We need a guard for a fine filter disc in a vacuum line. It keeps chips over 2 mm off the disc and backs the disc when gas flows in reverse.

It lies loose in a round pocket of 64.7 mm, flat on the disc, which is 64.5 mm across and 1.7 mm thick. On top, a ring of 3 mm round wire holds it down. The wire touches it on a circle of 63.3 mm and leaves 60.3 mm open. Between disc and wire there is room for 0.7 to 1.1 mm.

In reverse flow a clogged disc pushes on it with 300 N, spread evenly. The disc can bear that load by itself and shares it. Inside the wire, leave at least 12 cm² open. Nothing may scratch or cut the disc. Vacuum, up to 150 °C, 1,000 a year.

A punch for so many openings costs too much at 1,000 a year, so the grid is laser-cut from 1 mm stainless 304 sheet. It is 64.5 mm across, which leaves 0.2 mm of play in the pocket.

The openings are 1.4 mm squares at a pitch of 2 mm. Their diagonal is 1.98 mm, just under the chip size. They leave 49% open, or 14.0 cm² inside the wire; round holes of 1.4 mm in the same square rows would leave 11.0. The webs are 0.6 mm wide.

Only whole openings are cut, inside a closed rim at least 0.7 mm wide, so no loose web ends touch the disc. Deburring and electropolishing take off the laser's burr.

Alone, the grid would see about 1.24 x 0.1 x 31² / 0.3 = 400 MPa at 1 bar, too much for 304. It depends on the disc to share the load.

CAD program (CadQuery, mm):

```python
"""Support grid."""

from math import hypot
import cadquery as cq

DISC_D = 64.5
GRID_T = 1  # sheet within 0.05
GRID_PITCH = 2
OPENING = 1.4
FIELD_D = 61.2  # the openings' middles lie within it, and leave a closed rim


def opening_rows():
    """The middles of the grid's openings, row by row."""
    n = int(FIELD_D / 2 / GRID_PITCH)
    steps = [k * GRID_PITCH for k in range(-n, n + 1)]
    return [[(x, y) for x in steps if hypot(x, y) <= FIELD_D / 2] for y in steps]


grid = (
    cq.Workplane("XY")
    .circle(DISC_D / 2)
    .pushPoints([at for row in opening_rows() for at in row])
    .rect(OPENING, OPENING)
    .extrude(GRID_T)
)

result = grid
```
